Background: a user switches a toy drone on through its roof by pressing a small switch on the circuit board below. The cap between finger and switch is wanted, 200,000 a year.

Heights are in mm from the board's top face, on the switch's axis.

- Switch: plunger 3.5 mm across, its top at 5.0; travel 0.25 mm; force 1.6 N; body 6 x 6 mm, up to 3.5.
- Roof: a round hole 9.6 mm across, outer face at about 9.5. The cap should lie flush.
- A collar round the hole inside the roof ends at 7.25. It has a keyway 1.4 mm wide, from 4 to 7 mm off the axis and up to 8.1.
- The cap is placed on the switch before the roof goes on, and must stand there by itself.
- It must not fall out, turn, or hold the switch down.
- It shows a power symbol.

The cap has to stand alone on a 3.5 mm plunger while the hull is open. Crossed ribs under it end in four prongs that reach 0.9 mm down round the plunger, with a tapered seat of 3.8 mm between them.

The cap is 9.1 mm across at the top, which leaves 0.2 to 0.3 mm all round in the hole. A flange of 11.2 mm keeps it inside. The flange's top lies 0.25 mm below the collar when the cap rests on the switch, so a roof that sits a little low does not press the switch. A key 1 mm wide runs in the keyway and keeps the symbol upright; the symbol is sunk 0.2 mm.

ABS, injection moulded, suits a piece this small. It is hollow, with a wall of about 1 mm and a top of 1.2 mm. The mould parts under the flange, so the visible cap has no parting line. The crossed ribs are thinner: 0.6 mm at the prongs' tips, which with their draft gives 0.67 mm where they meet the 1.2 mm top. About 60% of the top, or 0.7 mm, is the usual limit; ribs of 1 mm would come to 1.07 mm there, and a sunken cross could show round the symbol.

CAD program (FreeCAD, mm):

```python
"""Power button. Drawn about its axis, with the board's top face at z = 35.6 and the keyway toward +y."""

import math
import FreeCAD as App
import Part
from FreeCAD import Vector

THIN = 0.6  # crossed ribs, at the prongs' tips; more could leave sink marks in the top
RIB_DRAFT = 0.5
BUTTON_D = 9.2
BUTTON_Z = 45.1
BUTTON_FLANGE_Z = 42.6
PLUNGER_D = 3.5
BOARD_T, BOARD_Z = 1, 34.6


def tan(degrees):
    return math.tan(math.radians(degrees))


def peg(tip, root, d, draft=RIB_DRAFT):
    """An upright boss or core pin, d across at its tip and wider toward its root."""
    length = tip - root
    return Part.makeCone(d / 2 + length * tan(draft), d / 2, length, Vector(0, 0, root))


def rib(reach, z0, z1, at):
    """A rib across the axis, true at height `at`, that widens upward by the draft."""
    g0, g1 = [(z - at) * tan(RIB_DRAFT) for z in (z0, z1)]
    x0, x1 = reach + g0, reach + g1
    t0, t1 = THIN / 2 + g0, THIN / 2 + g1
    # a wedge tapers along y, so it is stood up afterwards
    wedge = Part.makeWedge(-x0, z0, -t0, -t1, -x1, x0, z1, t0, t1, x1)
    return wedge.rotated(Vector(0, 0, 0), Vector(1, 0, 0), 90)


def polar(r, degrees):
    a = math.radians(degrees)
    return Vector(r * math.cos(a), r * math.sin(a), BUTTON_Z)


def arc(a, b, c):
    return Part.Arc(a, b, c).toShape()


def slot_arc(r, start, size, width):
    """A round-ended slot along an arc about the axis."""
    w = width / 2
    end = start + size
    middle = start + size / 2
    before = polar(r, start) + Vector(w, 0, 0).cross(Vector(0, 0, 1)) * 0
    tangent = math.radians(start - 90)
    before = before + Vector(w * math.cos(tangent), w * math.sin(tangent), 0)
    tangent = math.radians(end + 90)
    after = polar(r, end) + Vector(w * math.cos(tangent), w * math.sin(tangent), 0)
    return Part.Face(Part.Wire([
        arc(polar(r + w, start), polar(r + w, middle), polar(r + w, end)),
        arc(polar(r + w, end), after, polar(r - w, end)),
        arc(polar(r - w, end), polar(r - w, middle), polar(r - w, start)),
        arc(polar(r - w, start), before, polar(r + w, start)),
    ]))


def slot_upright(y0, y1, width):
    """A round-ended slot along y, from end to end."""
    w = width / 2
    a, b = Vector(w, y0 + w, BUTTON_Z), Vector(w, y1 - w, BUTTON_Z)
    c, d = Vector(-w, y1 - w, BUTTON_Z), Vector(-w, y0 + w, BUTTON_Z)
    return Part.Face(Part.Wire([
        Part.LineSegment(a, b).toShape(),
        arc(b, Vector(0, y1, BUTTON_Z), c),
        Part.LineSegment(c, d).toShape(),
        arc(d, Vector(0, y0, BUTTON_Z), a),
    ]))


stem_z = BOARD_Z + BOARD_T + 5
button = peg(BUTTON_Z, BUTTON_FLANGE_Z, BUTTON_D - 0.1, 1)
button = button.makeFillet(0.35, [e for e in button.Edges if e.CenterOfMass.z > BUTTON_Z - 0.01])
flange = peg(BUTTON_FLANGE_Z, BUTTON_FLANGE_Z - 0.9, BUTTON_D + 2)
key = Part.makeBox(1, 1.5, 0.95, Vector(-0.5, 4, BUTTON_FLANGE_Z - 0.1))
button = button.fuse(flange).fuse(key).removeSplitter()
button = button.cut(peg(BUTTON_Z - 1.2, 40, BUTTON_D - 2.2, 1))

# crossed ribs, whose four prongs stand it on the switch while the hull is open
ribs = []
for turn in (45, 135):
    for reach, z in ((3, stem_z - 0.9), (BUTTON_D / 2 - 0.7, BUTTON_FLANGE_Z - 0.9)):
        ribs.append(rib(reach, z, BUTTON_Z - 1, stem_z - 0.9).rotated(Vector(0, 0, 0), Vector(0, 0, 1), turn))
cross = ribs[0].multiFuse(ribs[1:]).removeSplitter()
cross = cross.cut(peg(stem_z, stem_z - 1, PLUNGER_D + 0.3, 10))
button = button.fuse(cross).removeSplitter()

for face in (slot_arc(2.7, 120, 300, 0.5), slot_upright(0, 3.4, 0.5)):
    button = button.cut(face.extrude(Vector(0, 0, -0.2)))

result = button.removeSplitter()
Part.show(result)
```
